This lid closes the parachute's opening in the top of a drone's wing, and must fly open when the bag is thrown up. Heights are from the wing's flat underside; x runs aft from the aircraft's nose, y to the right.

- Opening: 105.8 × 79.8 mm, centred at x 514, y 0. The wing's top falls from 34.9 to 22.1 mm over its length. The ledge is 1.8 mm below the surface.
- Hinge: straight 1.5 mm wire at y 41.2, whose axis meets the wing's top at x 514, 30.8 mm up, and falls 7.2° aft. The wing's knuckles are at x 482 to 490 and 537 to 545; beside them it has notches 5.2 mm across for the lid's knuckles, at x 474 to 482 and 545 to 557. The lid must fold over by 180°.
- Catch: two 6 × 3 mm magnets at x 502 and 526, y −34.7, their tops 4.4 mm below the surface. Over each, a pocket 8.6 mm across runs down through the ledge.
- Bag: 92 × 51 mm, top at 19 mm, pushed up with 84 N. It must not rattle in flight.

Suction at 75 km/h is about 2 N. Yearly need: 60.

The lid has to be a piece of the wing's surface, so it is powder printed in PA12 to the same curve, 1.6 mm thick and 105 × 79 mm. That leaves 0.4 mm all round.

Two bosses reach down to the wing's magnets, and each holds a 6 × 3 mm magnet of its own. They hold against 2 N of suction and let go when the bag pushes.

Under the skin stands a 2 mm rib, 68 mm long. It ends 0.5 mm above the bag and keeps it down. It is at y −10, so the bag pushes 51 mm from the hinge; a push close to the hinge would open the lid less readily.

The knuckles are 4.4 mm across and centred on the straight wire. The wing's top is curved, so the centres of the lid's knuckles lie about 1 mm above it. Nowhere does the top rise above the wire's line, which lets the lid fold right over. One hinge station has 0.4 mm of end play and locates the lid. The other has 2.5 mm, since two prints differ in length.

The part in CadQuery (millimetres):

```python
"""Parachute door. A piece of the wing's top"""

import math
import cadquery as cq

WING_Z = 304
LAUNCHER_X = 514
DOOR = (105, 79, 5)
CHUTE = (92, 51, 12)
PUSHER_Z = 201
CHUTE_H = 122
DOOR_T = 1.6
DOOR_HINGE_Y = 41.2
DOOR_HINGES = (-32, 32)
DOOR_RIB_Y = -10
MAGNET, MAGNETS_X, MAGNET_Y, MAGNET_DEPTH = (6, 3), (502, 526), -34.7, 4.4  # the two pairs have opposite poles up, which spares the compass
EDGE_T = 1
CLARK_Y = [(0, 3.5, 3.5), (0.4, 4.55, 2.55), (1.25, 5.45, 1.93), (2.5, 6.5, 1.47), (5, 7.9, 0.93), (10, 9.6, 0.38), (15, 10.68, 0.11), (21, 11.4, 0), (30, 11.6, 0), (40, 11.3, 0),
           (50, 10.4, 0), (60, 9, 0), (70, 7.2, 0), (80, 5.1, 0), (90, 2.7, 0), (97, 0.85, 0), (100, 0, 0)]
WING_X = 356
CHORD = 300
WIRE_D = 1.5
KNUCKLE_L = 8
KNUCKLE_R = 2.2
END_PLAY, END_FLOAT, HINGE_REACH = 0.4, 2.5, 14  # one station locates the door and the other floats, since prints differ in length; the wire's hole runs 1 mm further than HINGE_REACH beyond both stations


def row_at(rows, at):
    """The row at that station, on curves that pass through the given rows and never overshoot them."""
    at = min(max(at, rows[0][0]), rows[-1][0])
    k = min(sum(r[0] <= at for r in rows), len(rows) - 1) - 1
    rate = lambda j, i: (rows[j + 1][i] - rows[j][i]) / (rows[j + 1][0] - rows[j][0])
    mean = lambda p, q: 2 * p * q / (p + q) if p * q > 0 else 0
    h = rows[k + 1][0] - rows[k][0]
    t, out = (at - rows[k][0]) / h, []
    for i in range(1, len(rows[0])):
        p = mean(rate(k - 1, i), rate(k, i)) if k else rate(k, i)
        q = mean(rate(k, i), rate(k + 1, i)) if k < len(rows) - 2 else rate(k, i)
        out.append((1 + 2 * t) * (1 - t) ** 2 * rows[k][i] + t * (1 - t) ** 2 * h * p + t * t * (3 - 2 * t) * rows[k + 1][i] + t * t * (t - 1) * h * q)
    return out


def wing_height(x):
    return row_at(CLARK_Y, 100 * (x - WING_X) / CHORD)[0] * CHORD / 100 + EDGE_T * (x - WING_X) / CHORD


def wing_middle():
    upper = [(WING_X + p * CHORD / 100, top * CHORD / 100 + EDGE_T * p / 100) for p, top, _ in CLARK_Y]
    lower = [(WING_X + p * CHORD / 100, under * CHORD / 100) for p, _, under in CLARK_Y]
    ticks = [math.sqrt(p / 100) for p, _, _ in CLARK_Y]
    return (
        cq.Workplane("XZ")
        .spline([*upper[::-1], *lower[1:]], parameters=[-t for t in ticks[::-1]] + ticks[1:])
        .close()
        .extrude(60, both=True)
    )


wing = wing_middle()

door = (
    cq.Workplane("XY", origin=(LAUNCHER_X, 0, 15))
    .rect(DOOR[0], DOOR[1])
    .extrude(30)
    .edges("|Z")
    .fillet(DOOR[2])
    .intersect(wing)
    .cut(wing.translate((0, 0, -DOOR_T)))
)

# it holds the bag down, and is pushed far from the hinge
reach = CHUTE[0] / 2 - CHUTE[2]
rib_z = PUSHER_Z + CHUTE_H + 0.5 - WING_Z
rib = (
    cq.Workplane("XY", origin=(LAUNCHER_X, DOOR_RIB_Y, rib_z))
    .rect(2 * reach, 2)
    .extrude(45 - rib_z)
    .intersect(wing.translate((0, 0, -DOOR_T / 2)))
)
door = door.union(rib)

d, height = MAGNET
magnet_faces = [cq.Workplane("XY", origin=(x, MAGNET_Y, wing_height(x) - MAGNET_DEPTH)) for x in MAGNETS_X]
for face in magnet_faces:
    door = door.union(face.circle(d / 2 + 1).extrude(height + 0.6))

# the hinge's axis is this plane's normal, with y across the wing and the wing's top upward
slope = cq.Vector(20, 0, wing_height(LAUNCHER_X + 10) - wing_height(LAUNCHER_X - 10))
hinge = cq.Workplane(cq.Plane(origin=(LAUNCHER_X, DOOR_HINGE_Y, wing_height(LAUNCHER_X)), xDir=(0, 1, 0), normal=slope))
sides = [(DOOR_HINGES[0], -1, END_PLAY), (DOOR_HINGES[1], 1, END_FLOAT)]

# the door's own knuckles, with their straps
for s, side, play in sides:
    end = hinge.workplane(offset=s + side * play / 2)
    knuckle = end.circle(KNUCKLE_R).extrude(side * KNUCKLE_L)
    strap = end.moveTo(-6, -1.9).rect(6, 1.9, centered=False).extrude(side * KNUCKLE_L)
    door = door.union(knuckle).union(strap)

for face in magnet_faces:
    door = door.cut(face.circle(d / 2 + 0.1).extrude(height))

# the notches that clear the knuckles of the other leaf, with the wire's hole
for s, side, play in sides:
    end = hinge.workplane(offset=s + side * play / 2)
    door = door.cut(end.circle(KNUCKLE_R + 0.4).extrude(-side * (KNUCKLE_L + 2 * play)))
wire_hole = (
    hinge.workplane(offset=DOOR_HINGES[0] - HINGE_REACH - 1)
    .circle((WIRE_D + 0.3) / 2)
    .extrude(DOOR_HINGES[1] - DOOR_HINGES[0] + 2 * HINGE_REACH + 2)
)

result = door.cut(wire_hole)
```
